- Encloses the motor, gears and 40 m/s belt on a milling head that travels up and down. Datum: spindle axis and gauge line; y runs back.
- Head: front at y -190. Six bosses of 50 mm end at x ±263, at y -110, 460 and 860, z 440.
- The motor's top is at z 1,305; a separate lid closes the cover at z 1,385, held by two M5 screws a side at y -100 and 900, z 1,367. The head's back plate starts at y 1,040.
- Right: a valve box sits outside, y -40 to 902, z 420 to 1,175; cables and hoses pass into it. Four M5 screws hold it to the cover, at y 20 and 840, z 404 and 1,191. The motor's cables leave near y 1,000, z 990.
- Left: an oil sight glass at y 430, z 577 must be readable. The tool changer reaches to x -268 within 72 mm of y 0, but only to x -277 where the cover's screws pass it.
- Front: a push button for a 22 mm hole at x 150, z 190, 28 mm deep.
- Coolant splashes from below.
- 40 a year.

One 2 mm sheet of S235 wraps the front and both sides, so no joint faces the splashing coolant. It is laser-cut, bent twice at 60 mm radius and powder coated. The back stays open and ends 20 mm short of the head's plate.

- **Width 530 mm:** the sides lie flat on the bosses, held by six M6 screws, and pass the tool changer with 3 mm to spare. The screws' heads stand out 3.3 mm, but pass where it is further off, with 8 mm to spare.
- **Front at y -240:** behind the sheet are 48 mm, so the push button still has 22 mm for its lead.
- **Right side:** a rounded opening of 740 x 415 mm joins the inside to the valve box. The motor's cables leave by a notch that is open to the rear edge, so the cover can be drawn off forward past them.
- **Left side:** a 40 mm hole in front of the sight glass shows the oil level with the cover on.
- **Cable ties:** pairs of slots leave narrow bridges in the sheet, which save separate clips.

The part in CadQuery (millimetres):

```python
"""Head cover."""

import cadquery as cq

CLEARANCE = {5: 5.5, 6: 6.6}
HOOD_HALF, HOOD_FRONT, HOOD_BACK, HOOD_BOTTOM, HOOD_TOP, HOOD_R, HOOD_T = 265, -240, 1020, 130, 1385, 60, 2
POD_FRONT = -40
POD_BACK = 900
POD_BOTTOM = 420
POD_TOP = 1175
OIL_LEVEL = 577
GLASS_Y = 430
DEVICE_HOLE = 22.3

# places on the sides (y, z)
HOOD_SCREWS = [(y, 440) for y in (-110, 460, 860)]
HOOD_LID_SCREWS = [(y, HOOD_TOP - 18) for y in (-100, 900)]
POD_SCREWS = [(y, z) for y in (POD_FRONT + 60, POD_BACK - 60) for z in (POD_BOTTOM - 16, POD_TOP + 16)]
RELEASE_BUTTON = (150, HOOD_BOTTOM + 60)  # on the front (x, z)
HOOD_TIES = {"pod signals": (830, 780), "pod air": (830, 880), "pod coolant": (500, 580), "hood button": (60, 560)}


def hood_block(half, front, r):
    """A full-height block with its two front corners rounded."""
    return (
        cq.Workplane("XY", origin=(0, 0, HOOD_BOTTOM))
        .moveTo(0, (front + HOOD_BACK) / 2)
        .rect(2 * half, HOOD_BACK - front)
        .extrude(HOOD_TOP - HOOD_BOTTOM)
        .edges("|Z and <Y")
        .fillet(r)
    )


def right_side():
    """A sketch plane (y, z) just inside the right side."""
    return cq.Workplane("YZ", origin=(HOOD_HALF - 5, 0, 0))


def window(y0, y1, z0, z1, r):
    """A cutter for a rounded opening in the right side."""
    return (
        right_side()
        .center((y0 + y1) / 2, (z0 + z1) / 2)
        .rect(y1 - y0, z1 - z0)
        .extrude(10)
        .edges("|X")
        .fillet(r)
    )


cover = hood_block(HOOD_HALF, HOOD_FRONT, HOOD_R + HOOD_T).cut(
    hood_block(HOOD_HALF - HOOD_T, HOOD_FRONT + HOOD_T, HOOD_R)
)

cover = cover.cut(window(POD_FRONT + 100, POD_BACK - 100, 640, POD_TOP - 120, 30))  # into the valve pod
cover = cover.cut(window(HOOD_BACK - 45, HOOD_BACK + 20, 950, 1030, 15))  # for the spindle motor's cables

# A slot on each side of every bridge.
tie_slots = (
    right_side()
    .pushPoints([(y, z + side) for y, z in HOOD_TIES.values() for side in (-8.5, 8.5)])
    .rect(10, 6)
    .extrude(10)
    .edges("|X")
    .fillet(1)
)
cover = cover.cut(tie_slots)

release_hole = (
    cq.Workplane("XZ", origin=(0, HOOD_FRONT, 0))
    .pushPoints([RELEASE_BUTTON])
    .circle(DEVICE_HOLE / 2)
    .extrude(5, both=True)
)
cover = cover.cut(release_hole)

# to read the gear oil's level
glass_hole = (
    cq.Workplane("YZ", origin=(-HOOD_HALF, 0, 0))
    .pushPoints([(GLASS_Y, OIL_LEVEL)])
    .circle(40 / 2)
    .extrude(5, both=True)
)
cover = cover.cut(glass_hole)

# clearance holes through both sides
for d, spots in ((6, HOOD_SCREWS), (5, HOOD_LID_SCREWS)):
    holes = cq.Workplane("YZ").pushPoints(spots).circle(CLEARANCE[d] / 2).extrude(HOOD_HALF + 5, both=True)
    cover = cover.cut(holes)

# M5 tapped holes for the valve pod
cover = cover.cut(right_side().pushPoints(POD_SCREWS).circle(5 / 2).extrude(10))

result = cover
```
